Between the leg of a guide block and the waist of its rail runs a row of balls that would drop out once the block leaves the rail. This part keeps them in, and also carries a soft seal under the leg. x from the rail's middle, y from the bed; one side shown.

- Balls 4.763 mm, centres at (11.4, 14.3); the body's lip opposite is at (11.8, 16.8).
- Leg: inner face x 11.2, underside y 8, 1.5 chamfer between.
- Rail: waist at x 7.5; 45 degree flanks run out to x 11.5, at y 5.5 below and y 17 above. No contact allowed.
- End caps 58 apart, 10 thick: 2.1 mm holes at (9.9, 10.2), 7.5 deep; through slots from y 6.55 to 8.15, out to x 20.6, at the inner face, closing in by 0.1 a side towards the outer face.
- The seal, moulded on later, lies under the leg from x 16.5 inward and must not peel off.
- 0 to 60 °C; 400,000 a year.

The part is an angle that lies against the leg. Its upright fills the waist, 0.3 clear of the rail, and is hollowed to a 5.1 mm circle round the balls. The tip leaves a gap of about 4.2 mm, too small for the ball.

Only the ends are held, so the upright must resist a ball's push by its own stiffness over the length between. That is why I choose glass-filled nylon, injection moulded.

A 2 mm peg at each end enters the cap and steadies the upright. The sole, 1.3 thick from x 13.2 to 20.5, runs on through both caps to 77.4 overall, so the seal is backed almost to its ends. The end play is 0.6 in total.

Five 1.6 mm holes at 16 mm pitch go through the sole, and the seal's material fills them as keys. In straight holes the keys would stop the seal from sliding but could pull out when it peels. So each hole opens at 45 degrees to 2.6 mm at the sole's upper face, 0.5 deep, and its key gets a head 1 mm wider than its neck. I ask the seal's designer to draw the five keys with the same heads, flush with that face. Chamfered ends help the second cap on.

The model, in build123d:

```python
"""Lower retainer. An angle that lies against the leg: its upright keeps the lower row in, off the rail, and its sole carries the bottom seal."""

from math import cos, radians, sin
from build123d import *

RAIL_W, RAIL_H, WAIST_W, WAIST_R, FOOT_H, HEAD_LAND = 23, 22, 15, 1.5, 5.5, 2
HEAD_Y, ROW_X, ROW_RISE, CONTACT_ANGLE = 18, 11.4, 3.7, 45
BALL, GROOVE_R = 4.763, 2.48
PASSAGE = 5.1
BODY_L = 58
LEG_Y = 8
CHANNEL_W = 22.4
LEG_CHAMFER = 1.5
LEAD_IN = 0.3
PLAY = 0.1
END_PLAY = 0.3
CAP_T = 10
RAIL_GAP = 0.3
PEG = 2
TAB_L = 3
TIP_R = 0.15
SOLE_IN, SOLE_OUT, SOLE_Y, SOLE_RISE = 13.2, 20.5, 6.7, 1.5  # the lower retainer's flat under the leg
LOWER_PEG_X, LOWER_PEG_Y = 9.9, 10.2
KEY, KEY_HEAD, KEY_X, KEY_PITCH, KEY_COUNT = 1.6, 2.6, 15, 16, 5  # studs of the seal in the sole, with heads against the leg
SIDES = (1, -1)
KEYS = [Location((KEY_X, LEG_Y, (i - KEY_COUNT // 2) * KEY_PITCH), (-90, 0, 0)) for i in range(KEY_COUNT)]


def both_halves(half):
    """The corners of a section that is symmetric about x = 0, from those on its right, going up."""
    return half + [(-x, y) for x, y in reversed(half)]


def groove_centres(way):
    """Each arc touches its balls on the contact line: way is 1 for the rail, -1 for the body."""
    off = way * (GROOVE_R - BALL / 2)
    x, rise = ROW_X + off * cos(radians(CONTACT_ANGLE)), ROW_RISE + off * sin(radians(CONTACT_ANGLE))
    return [(s * x, HEAD_Y + up * rise) for s in SIDES for up in SIDES]


def rail_outline(grow=0, stock=0):
    """The rail without its grooves: grown all round, or with stock on its foot, sides and top."""
    side, waist, foot = RAIL_W / 2 + stock, WAIST_W / 2, FOOT_H - stock
    low, high, top = HEAD_Y - HEAD_LAND / 2 + stock, HEAD_Y + HEAD_LAND / 2 - stock, RAIL_H + stock
    with BuildSketch() as outline:
        Polygon(both_halves([(side, -stock), (side, foot), (waist, foot + side - waist), (waist, low - side + waist),
                             (side, low), (side, high), (side - top + high, top)]), align=None)
        if grow:
            offset(amount=grow, kind=Kind.INTERSECTION)
    return outline.sketch


def rail_section(grow=0, stock=0):
    with BuildSketch() as section:
        add(rail_outline(grow, stock))
        fillet(section.vertices().group_by(lambda v: abs(v.X))[0], WAIST_R - grow)
        with Locations(groove_centres(1)):
            Circle(GROOVE_R - grow - stock, mode=Mode.SUBTRACT)
    return section.sketch


back, waist, row = CHANNEL_W / 2 - PLAY, WAIST_W / 2, HEAD_Y - ROW_RISE
with BuildPart() as retainer:
    with BuildSketch() as section:
        Polygon((SOLE_IN, SOLE_Y), (SOLE_OUT, SOLE_Y), (SOLE_OUT, LEG_Y), (back + LEG_CHAMFER, LEG_Y), (back, LEG_Y + LEG_CHAMFER),
                (back, row), (waist, row), (waist, SOLE_Y + SOLE_RISE), align=None)
        add(rail_section(RAIL_GAP), mode=Mode.SUBTRACT)
        with Locations((ROW_X, row)):
            Circle(PASSAGE / 2, mode=Mode.SUBTRACT)
        fillet(section.vertices().sort_by(Axis.Y)[-1], TIP_R)
    extrude(amount=BODY_L / 2 - END_PLAY, both=True)
    # The sole runs on through both caps, and a peg at each end holds the upright
    with Locations(((SOLE_IN + SOLE_OUT) / 2, (SOLE_Y + LEG_Y) / 2)):
        Box(SOLE_OUT - SOLE_IN, LEG_Y - SOLE_Y, BODY_L + 2 * (CAP_T - END_PLAY))
    with Locations((LOWER_PEG_X, LOWER_PEG_Y)):
        Cylinder(PEG / 2, BODY_L + 2 * TAB_L)
    chamfer([e for f in retainer.faces().filter_by(Axis.Z) if abs(f.center().Z) > BODY_L / 2 for e in f.edges()], LEAD_IN)
    with Locations(KEYS):
        CounterSinkHole(KEY / 2, KEY_HEAD / 2, LEG_Y, counter_sink_angle=90)  # the heads keep the seal from peeling off

result = retainer.part
```
